- Clamps a strain wave gear's cup to a robot joint's output, and guides nine wires, a bundle 4.7 across, through the turning motor shaft.
- Datum: joint axis; the cup's inner floor is z = 0, +z toward the motor's rear.
- Toward the output: cup floor and friction shim, together 2.4 thick, then the output flange. All have a 10 bore.
- Eight M4 screws come from the output on a 22 circle and end at z 4.8. A 2.5 mm dowel on a 24 circle, midway between two screws, lines up the stack.
- The gear's input turns behind it: a raised hub 31 across, with its face at z 5.6.
- Motor shaft: 10.6 bore.
- At the rear: a bearing 8 × 12 × 3.5 from z 46.5 to 50, then an encoder ring with an 8.04 bore to z 51.7.
- Peak torque at the cup: 107 Nm; shim friction 0.5.
- 3,000 a year.

One turned piece can be both clamp nut and tube, which keeps the encoder ring true to the output. The torque passes by friction: 107 / (0.5 × 0.011 m) = 19.5 kN of clamping, or 2.4 kN from each of eight screws. I choose 7075-T6 because its threads are strong at low weight.

The flange is 30 across and 5 thick. That gives the M4 screws 4.8 mm of thread and leaves 0.6 to the gear's input behind it. A 9.97 pilot reaches 6.4 mm forward, through the cup and 4 mm into the output. A tight hole takes the dowel.

The tube is 9 outside, which leaves 0.8 all round in the motor shaft, and 6 inside for the 4.7 bundle. At z 46.5 it steps down to 7.99, for the bearing and the bonded encoder ring. Both bore edges are chamfered, to spare the wires.

The part in build123d (millimetres):

```python
"""Large wire tube. Here z = 0 is the seam between the joint's housing and its output, and +z points to the output: the cup's inner floor lies at z = -16.7."""

import math
from functools import cache
from build123d import *

class Sizes:
    """A named set of sizes."""

    def __init__(self, **sizes):
        self.__dict__.update(sizes)


PLAY = 0.03
PRESS = 0.02
SEAT_FIT = 0.01
LEAD_IN = 0.3
CAP_HEAD = {2: 3.8, 2.5: 4.5, 3: 5.5, 4: 7}  # ISO 4762
SINK = 0.1
TAP_LEAD = 0.8  # thread past a screw's tip
DOWEL = 3
SMALL_DOWEL = 2.5
GAP, RIM = 0.3, 1  # half the running gap at a seam, and the bare rim on each side of it
MOUTH = GAP + RIM
GROOVE = 0.3
CLEAR = 1.5  # a link is bored this far past the widest parts of its module, so that they lie near no cored wall
COLLAR_PIN = Sizes(d=3, thread=2, long=6, sunk=0.2, angles=(15, 135, 285))  # pull dowels, tight in the module and a slip fit in the link: they carry a collar's load, and fit in one position only
SKIRT = 2.5
CUP_BOSS = 2.4
RING_NUT = Sizes(nose=1.2, short=0.3, slots=6, slot=3, deep=1.5)  # clamps the output bearing's outer ring, and stays short of the circular spline
WEB, BEARING_LIP, NOSE_WALL = 1.5, 0.8, 1.2  # the motor housing's front wall; its bearing stands in a nose inside the wave generator
BALL_BEARINGS = {"6802": ((15, 24, 5), 18), "6702": ((15, 21, 4), 17.6), "6701": ((12, 18, 4), 14.6)}  # sizes, and where the rings part
PLATE = 2.5
PLATE_SPIGOT = 1
SPRING_ROOM = 0.6
PLATE_LIP = 0.9
TUBE, TUBE_END, TUBE_BORE, TUBE_PILOT, TUBE_PILOT_LENGTH = 9, 8, 6, 10, 4
TUBE_BEARING = (TUBE_END, 12, 3.5)  # MR128-2RS: it and the sealed front motor bearing keep the gear's grease from brake and board
SHAFT_TAIL = 7
TUBE_TAIL = 8.9
STANDOFF = 10
PLATE_SCREW = 2.5
BOARD = 1.6
DRIVE, WRIST_DRIVE = Sizes(name="Drive board", d=56, thick=BOARD), Sizes(name="Wrist drive board", d=49, thick=1.2)
POST = 6.5


class Module(Sizes):
    """One size of joint, with the levels of its stack from the seam back."""

    def __init__(self, **sizes):
        super().__init__(**sizes)
        (self.front_bearing, self.front_race), (self.motor_bearing, self.motor_race) = (BALL_BEARINGS[name] for name in self.motor_bearings)
        self.nose = self.front_bearing[1] + 2 * NOSE_WALL
        self.collar = MOUTH + self.lip + self.band
        self.screw_z = self.collar - self.band / 2
        self.bearing_z = -GAP - self.seal[2]
        self.cup_z = self.bearing_z - self.bearing[2]
        self.motor_z = self.cup_z - self.cup[1] - 0.5
        self.spline_z = self.motor_z + self.spline
        self.nut_z = self.spline_z + RING_NUT.short
        self.thread_z = self.cup_z - RING_NUT.nose + 0.5
        self.nut_core = round(self.nut[0] - 1.08 * self.nut[1], 1)
        self.front_z = self.motor_z - WEB
        self.nose_z = self.front_z + self.front_bearing[2] + BEARING_LIP
        self.stator_z = self.front_z - 0.5
        self.stack_z = self.stator_z - (self.stator[2] - self.stack) / 2
        self.end_z = self.stator_z - self.stator[2] - 0.4 - PLATE_SPIGOT
        self.plate_z = self.end_z - PLATE
        self.rear_z = self.plate_z + PLATE_LIP + SPRING_ROOM
        self.board_z = self.plate_z - STANDOFF
        self.seat_depth = SKIRT + 0.5 - self.motor_z
        self.bore_depth = CLEAR + (self.board.thick - self.board_z if self.board is WRIST_DRIVE else PLATE_SCREW - self.plate_z)
        self.wave_z = self.cup_z - CUP_BOSS - self.tube_flange[1] - 0.6
        self.recess_z = self.wave_z + 0.8 + self.hub_screw[1]
        self.collar_thread = self.collar_screw[1] - (self.d - self.seat) / 2 + GROOVE + SINK + TAP_LEAD
        self.pin_depth = COLLAR_PIN.long - (self.d - self.seat) / 2 + GROOVE + COLLAR_PIN.sunk + 0.2
        self.tie_thread = self.tie[1] - self.tie_z + self.motor_z + TAP_LEAD
        self.spot_face = self.cap_circle - POST - 0.5
        self.tie_counterbore = CAP_HEAD[self.tie[0]] + 0.5
        self.link_start = 90 + 180 / self.link_screws
        self.link_dowels = (90, 270 - 360 / self.link_screws)
        self.floor_z = self.flange + self.floor


LARGE = Module(name="Large", d=80, seat=73, wall=4, lip=2, band=7, collar_screw=(3, 8), rated=60, peak=107, speed=180, ratio=100, gear_size=20,
               seal=(35, 45, 4), bearing=(30, 55, 10), race=41.5, bearing_name="RB3010", nut=(57, 0.75), cup=(51, 18), cup_boss=34, spline=7.5, spline_dowel=DOWEL, gear=70,
               tie=(3, 30), tie_circle=65, tie_z=-7.7, hub_screw=(4, 25), hub_screws=8, hub_circle=22, hub_dowel=24, tube_flange=(30, 5), recess=31,
               flange=9.5, spigot=11.3, link_screw=3, link_screws=12, link_circle=46, floor=3.5, cap=69, cap_circle=60,
               motor_bearings=("6802", "6802"), shaft_bore=10.6, shaft_flat=6.9, stator=(36, 60, 21), stack=15, rotor=(26, 35), torque=0.8, clutch=(4, 2.7, 300), board=DRIVE,
               grams=Sizes(bearing=120, spline=85, cup=42, wave=68, stator=188, rotor=49))


def chamfered(corners):
    """The points of a closed outline through (diameter, z) corners; a third number is that corner's chamfer."""
    points = []
    for before, (d, z, *cut), after in zip(corners[-1:] + corners, corners, corners[1:] + corners[:1]):
        for other in (before, after) if cut else ():
            share = cut[0] / math.hypot((other[0] - d) / 2, other[1] - z)
            points.append((d + (other[0] - d) * share, z + (other[1] - z) * share))
        points += [] if cut else [(d, z)]
    return points


def half_section(corners):
    """The sketch to revolve about Z."""
    return Face(Wire.make_polygon([(d / 2, 0, z) for d, z in chamfered(corners)]))


def spaced(count, start=0):
    return [start + 360 * k / count for k in range(count)]


def on_circle(d, z, angles, down=False):
    """Places on a bolt circle, looking up, or down."""
    return [Rot(0, 0, a) * Pos(d / 2, 0, z) * Rot(180 * down, 0, 0) for a in angles]


def hub_dowel(s, z, down=False):
    """The place of the dowel that keeps wire tube, flexspline, friction shim and output flange in line for the hub screws."""
    return on_circle(s.hub_dowel, z, [180 / s.hub_screws], down)


def wire_tube_section(s):
    front, (flange, thick), step, tail = s.cup_z - CUP_BOSS, s.tube_flange, s.plate_z - SHAFT_TAIL + TUBE_BEARING[2], s.plate_z - TUBE_TAIL
    return [(TUBE_PILOT - PLAY, s.cup_z + TUBE_PILOT_LENGTH, LEAD_IN), (TUBE_PILOT - PLAY, front), (flange, front, LEAD_IN), (flange, front - thick, LEAD_IN), (TUBE, front - thick),
            (TUBE, step), (TUBE_END - SEAT_FIT, step), (TUBE_END - SEAT_FIT, tail, 0.2), (TUBE_BORE, tail, LEAD_IN), (TUBE_BORE, s.cup_z + TUBE_PILOT_LENGTH, LEAD_IN)]


@cache
def make_wire_tube(s):
    """Clamps the flexspline to the output, keeps the wires off the motor shaft, and carries the output encoder's ring."""
    with BuildPart() as part:
        revolve(half_section(wire_tube_section(s)), Axis.Z)
        with Locations(on_circle(s.hub_circle, s.cup_z, spaced(s.hub_screws))):
            Hole(s.hub_screw[0] / 2)  # tapped
        with Locations(hub_dowel(s, s.cup_z)):
            Hole((SMALL_DOWEL - PRESS) / 2)
    return part.part


result = make_wire_tube(LARGE)
```
